On each side of an electrode stack in an oxygen-plasma chamber, one of these parts returns up to half of 11 A of radio-frequency current from a shelf rail to the base plate, and leads the rail's heat down at no more than 2 K/W. Taking the base's top face and the stack's centre as datum, the base has M4 threads 122 mm out at ±15 and ±45 mm along, and a hole at 0 for an M4 screw into the chamber floor; the rail's outer face is 132 mm out, with M4 threads 114 mm up at the same ±15 and ±45 mm, and ceramic spacers alone fix its place. Live metal needs 12 mm of clearance: a shelf edge 115 mm out and 35 mm up, and on one side a strip that begins 76 mm forward; the chamber wall is 152.5 mm out, and 300 pieces are needed a year.

Heat sets the section here. Aluminium 5052 conducts 138 W/mK, and a plate 120 mm wide and 4 mm thick over a path of about 110 mm gives 0.11 / (138 x 0.00048) = 1.7 K/W, inside the limit.

The live strip limits the width: at 120 mm the edge, 60 mm from the centre, keeps 16 mm from it. The upright lies against the rail, 17 mm outside the live shelf's edge.

It is a single angle, laser cut and folded, with an inside radius of 5 mm that suits 4 mm sheet. The foot's five holes come within 2.5 mm of the bend, where folding would pull them out of round, so they are drilled afterwards. The foot reaches inward and takes four screws into the base and a fifth through it into the chamber floor, where the heat goes. Four more hold the rail. All nine holes are 5 mm for M4, so the plate adapts to the rail and does not pull it off its spacers. The surface is anodised to radiate and absorb heat, and left bare at the contacts.

The part in CadQuery (millimetres):

```python
"""Ground bus."""

import cadquery as cq

BOTH = (-1, 1)
WIDE_HOLE = {4: 5}
AXIS_Z = 217
ROOM = 305
FLOOR_Z = AXIS_Z - ROOM / 2
SHELF_T = 3
STACK_BASE_T = 8
SPACER_H = 35
EAR_X = 132
RAIL_H = 12
LOW_SHELF_Z = FLOOR_Z + STACK_BASE_T + SPACER_H
RAIL_Z = LOW_SHELF_Z + SHELF_T + 2 * SPACER_H
TOP_SHELF_Z = RAIL_Z + RAIL_H + 2 * SPACER_H
SPACER_ZS = (LOW_SHELF_Z - SPACER_H, RAIL_Z - 2 * SPACER_H, RAIL_Z - SPACER_H, RAIL_Z + RAIL_H, TOP_SHELF_Z - SPACER_H)
GROUND_HOLE = 122
BUS_END = 8
GROUND_W, GROUND_T, GROUND_R, GROUND_YS = 120, 4, 5, (-45, -15, 15, 45)  # the ground buses return the RF, and lead the rails' heat to the floor
GROUND_SCREWS, FLOOR_SCREWS = [(s * GROUND_HOLE, y) for s in BOTH for y in GROUND_YS], [(s * GROUND_HOLE, 0) for s in BOTH]

height = RAIL_Z + RAIL_H - SPACER_ZS[0]
end, top = GROUND_HOLE - BUS_END, height + GROUND_T
outside = EAR_X + GROUND_T
bend_x, bend_z = EAR_X - GROUND_R, GROUND_T + GROUND_R

plate = (
    cq.Workplane("XZ")
    .moveTo(end, 0)
    .lineTo(bend_x, 0)
    .tangentArcPoint((outside, bend_z), relative=False)
    .lineTo(outside, top)
    .lineTo(EAR_X, top)
    .lineTo(EAR_X, bend_z)
    .tangentArcPoint((bend_x, GROUND_T), relative=False)
    .lineTo(end, GROUND_T)
    .close()
    .extrude(GROUND_W / 2, both=True)
)

floor_holes = (
    cq.Workplane("XY")
    .pushPoints(GROUND_SCREWS[4:] + FLOOR_SCREWS[1:])
    .circle(WIDE_HOLE[4] / 2)
    .extrude(GROUND_T)
)
rail_holes = (
    cq.Workplane("YZ", origin=(EAR_X, 0, 0))
    .pushPoints([(y, height - RAIL_H / 2) for y in GROUND_YS])
    .circle(WIDE_HOLE[4] / 2)
    .extrude(GROUND_T)
)

result = plate.cut(floor_holes).cut(rail_holes)
```
